Please design the third reduction gear of a hobby servo, an idler that takes drive low down and passes it on higher up. It runs free on a fixed, ground 1.2 mm steel pin. Heights count from the underside of its wheel.

- Input: a 9-tooth pinion, module 0.343, 20° pressure angle, shift +0.4, reaching from −0.2 to 2.13 mm.
- Output: a 26-tooth wheel, module 0.392, 25°, shift −0.3, from 2.3 to 6.9 mm.
- Both turn on one axis, 6.86 mm from the pin.
- End stops: a 2.4 mm thrust face at −0.07 mm and a 3.2 mm one at 7.1 mm.
- Another wheel sweeps beneath at −0.2 mm. The side walls stand at 5.68 mm radius.

It carries 0.114 N m at worst, with 57 N on the output teeth, both ways round. It is greased and makes up to 250 rpm. We need 200,000 a year.

The centres fix the tooth counts: 2 × 6.86 / 0.343 − 9 = 31 on the wheel, and 2 × 6.86 / 0.392 − 26 = 9 on the pinion. Wheel and pinion are one moulding, so no joint has to carry the torque.

The pinion's teeth see 57 / (4.6 × 0.392) = 32 MPa before the tooth form multiplies it by about three. That calls for glass-filled nylon and fully rounded roots. The wheel is 2.1 wide and its tips reach 5.49, which leaves 0.19 to the walls.

The bore is 1.23, formed on a ground core pin, and leaves 0.76 under the pinion's roots. The pinion runs the full height and ends in a 2.4 thrust boss, smaller than its root circle, so the teeth never rub on the face above. End play there is 0.07.

Three pin gates feed the web evenly. Their stubs break off inside dimples 0.15 deep, because the wheel beneath passes only 0.2 away.

The model, in CadQuery:

```python
"""Gear C."""

from math import atan, cos, degrees, hypot, pi, radians, sin, sqrt, tan
import cadquery as cq


class Stage:
    def __init__(self, module, pinion, wheel, pressure_angle, shift, pinion_addendum, pinion_dedendum, wheel_addendum, face):
        self.module = module
        self.pinion, self.wheel = pinion, wheel
        self.pressure_angle, self.shift = pressure_angle, shift
        self.pinion_addendum, self.pinion_dedendum = pinion_addendum, pinion_dedendum
        self.wheel_addendum = wheel_addendum
        self.face = face


STAGES = [Stage(0.196, 8, 55, 20, 0.55, 0.85, 1.35, 1.05, 0.9),
          Stage(0.245, 12, 44, 20, 0.45, 1.0, 1.2, 0.85, 1.0),
          Stage(0.343, 9, 31, 20, 0.4, 0.95, 1.18, 0.9, 2.1),
          Stage(0.392, 9, 26, 25, 0.3, 0.9, 1.3, 1.1, 4.6)]
BACKLASH, ROOT_CLEARANCE, ROOT_ROUND = 0.1, 0.2, 0.45  # in modules
RUN_PLAY = 0.03  # the bores are formed on ground core pins, and gauged to 0.01 either way
WHEEL_GAP, END_PLAY = 0.2, 0.07  # between wheels; at each of a shaft's three thrust faces
THRUST_D, THRUST_H = 2.4, 0.1  # inside the pinions' roots
WEB_GATE_R, WEB_GATE_D, WEB_DIMPLE_D, WEB_DIMPLE_DEPTH = 3.0, 0.6, 1.5, 0.15
PIN_D = 1.2
PIN_CHAMFER = 0.15


def polar(radius, angle):
    return radius * cos(radians(angle)), radius * sin(radians(angle))


def involute_teeth(stage, teeth, shift, addendum, dedendum, first):
    """A spur gear's outline with fully rounded roots, the middle of a tooth at the angle first."""
    pressure = radians(stage.pressure_angle)
    base = stage.module * teeth / 2 * cos(pressure)
    root, tip = (stage.module * (teeth / 2 + shift + rise) for rise in (-dedendum, addendum))
    at_base = (pi / 2 + 2 * shift * tan(pressure) - BACKLASH / 2) / teeth + tan(pressure) - pressure
    low, high = (sqrt(max(radius / base, 1) ** 2 - 1) for radius in (root + stage.module * ROOT_ROUND, tip))
    rolls = [low + (high - low) * share for share in (0, 0.3, 0.55, 0.8, 1)]

    def flank(middle, side):
        return [polar(base * hypot(1, roll), middle + side * degrees(at_base - roll + atan(roll))) for roll in rolls]

    outline = cq.Workplane("XY").moveTo(*flank(first, -1)[0])
    for k in range(teeth):
        middle = first + k * 360 / teeth
        rising, falling = flank(middle, -1), flank(middle, 1)
        outline = (
            outline
            .threePointArc(rising[1], rising[2])
            .threePointArc(rising[3], rising[4])
            .threePointArc(polar(tip, middle), falling[4])
            .threePointArc(falling[3], falling[2])
            .threePointArc(falling[1], falling[0])
            .threePointArc(polar(root, middle + 180 / teeth), flank(middle + 360 / teeth, -1)[0])
        )
    return outline.close()


def pinion_outline(stage, toward):
    """The pinion of a stage, a tooth pointing toward its wheel."""
    return involute_teeth(stage, stage.pinion, stage.shift, stage.pinion_addendum, stage.pinion_dedendum, toward)


def wheel_outline(stage, toward):
    """The wheel of a stage, a gap pointing toward its pinion."""
    return involute_teeth(stage, stage.wheel, -stage.shift, stage.wheel_addendum, stage.pinion_addendum + ROOT_CLEARANCE, toward + 180 / stage.wheel)


driven = STAGES[2]
driving = STAGES[3]
shaft_d = PIN_D
driven_from = 0
drives_toward = 0

height = driven.face + driving.face + 2 * WHEEL_GAP - END_PLAY
gear = wheel_outline(driven, driven_from).extrude(driven.face)
gear = gear.union(pinion_outline(driving, drives_toward).extrude(height - THRUST_H))

# Thrust boss and bore
gear = gear.union(cq.Workplane("XY").circle(THRUST_D / 2).extrude(height))
bore_r = (shaft_d + RUN_PLAY) / 2
bore = (
    cq.Workplane("XZ")
    .polyline([(0, 0), (bore_r + PIN_CHAMFER, 0), (bore_r, PIN_CHAMFER), (bore_r, height), (0, height)])
    .close()
    .revolve(360, (0, 0), (0, 1))
)
gear = gear.cut(bore)

# Three pin gates break off in dimples of the web, as another wheel passes close beneath
dimples = (
    cq.Workplane("XY")
    .polarArray(WEB_GATE_R, 0, 360, 3)
    .circle(WEB_DIMPLE_D / 2)
    .circle(WEB_GATE_D / 2)
    .extrude(WEB_DIMPLE_DEPTH)
)
gear = gear.cut(dimples)

result = gear
```
